This part hangs a tilting camera head on the end of its cross shaft. Each head has one at either end, which makes 120 a year.

Sizes are from the shaft's axis:

- The head's floor, a 3 mm plate, lies 30 mm above the axis. Two M5 screws come down through it, 18 mm to each side of the axis.
- The shaft end is 14.98 mm across, with a flat 0.8 mm deep and 8 mm long on its underside.
- A spacer on the shaft bears on the block's inner face. From there 24 mm is free outward. The middle of the flat and the two M5 screws lie 6 mm outward from that face, and the shaft ends at 12 mm.
- Below the axis, 40 mm is free.
- The head weighs 5.5 kg. The drive slips at 12 N m, so each end carries about 6 N m.
- The shaft must not turn in the block, yet a technician must be able to take the head off.

The part joins a plate to a shaft 30 mm below it, and must pass on torque. It needs no complex shape, so the outline is cut by laser from 12 mm 6061 plate. Only the holes are machined, in a jig that keeps the bore square and at its height.

The upper edge is 56 mm wide, so the screws at ±18 mm have 7.5 mm of metal outside them. They enter threads 12 mm deep in that edge. Below, the block tapers to 32 mm and ends 18 mm under the axis, which leaves 10.5 mm of metal under the bore.

The bore is reamed to 15 mm, so the shaft slides in. An M6 set screw comes up from the lower end and presses on the shaft's flat. That stops it turning without a key. Whether the screw stays tight under 6 N m in both directions is to be tested.

To take the head off, a technician undoes the M5 screws, two at each end, and lifts the floor off the blocks. The set screws stay tight: loosening them would only let the head swing, as the floor keeps both blocks on the shaft.

The model, in CadQuery:

```python
"""Trunnion block, drawn upside down: the origin is on the shaft's axis at the inner face, y runs down and z outward."""

import cadquery as cq

PITCH = {3: 0.5, 4: 0.7, 5: 0.8, 6: 1, 8: 1.25, 10: 1.5}
TILT_BEARING = (15, 32, 9)
TILT_Z = 950
TRUNNION_T = 12
TRUNNION_FEET = (-18, 18)
HEAD_Z = 983
FLOOR_T = 3
FLOOR_Z = HEAD_Z - FLOOR_T


def core_depth(m, depth):
    return depth + 3 * PITCH[m]


def tapped(body, plane, points, m, depth):
    """Blind threads running down from the plane."""
    body = body.copyWorkplane(plane).pushPoints(points).circle(m / 2).cutBlind(-depth)
    return body.copyWorkplane(plane).pushPoints(points).circle((m - PITCH[m]) / 2).cutBlind(-core_depth(m, depth))


TRUNNION_H = FLOOR_Z - TILT_Z
TRUNNION_BORE = TILT_BEARING[0]
TRUNNION_TOP = 18


def make_trunnion_block():
    trunnion = (
        cq.Workplane("XY")
        .polyline([
            (28, -TRUNNION_H), (28, 18 - TRUNNION_H), (16, TRUNNION_TOP),
            (-16, TRUNNION_TOP), (-28, 18 - TRUNNION_H), (-28, -TRUNNION_H),
        ])
        .close()
        .extrude(TRUNNION_T)
    )
    trunnion = trunnion.edges("|Z").edges(">>Y[1]").fillet(10)
    trunnion = trunnion.edges("|Z").edges(">Y").fillet(8)
    trunnion = (
        trunnion
        .copyWorkplane(cq.Workplane("XY"))
        .circle(TRUNNION_BORE / 2)
        .cutBlind(TRUNNION_T)
        .copyWorkplane(cq.Workplane("XZ", origin=(0, 0, TRUNNION_T / 2)))
        .circle(6 / 2)
        .cutBlind(-TRUNNION_TOP)
    )
    foot = cq.Workplane("XZ", origin=(0, -TRUNNION_H, TRUNNION_T / 2))
    return tapped(trunnion, foot, [(x, 0) for x in TRUNNION_FEET], 5, 12)


result = make_trunnion_block()
```
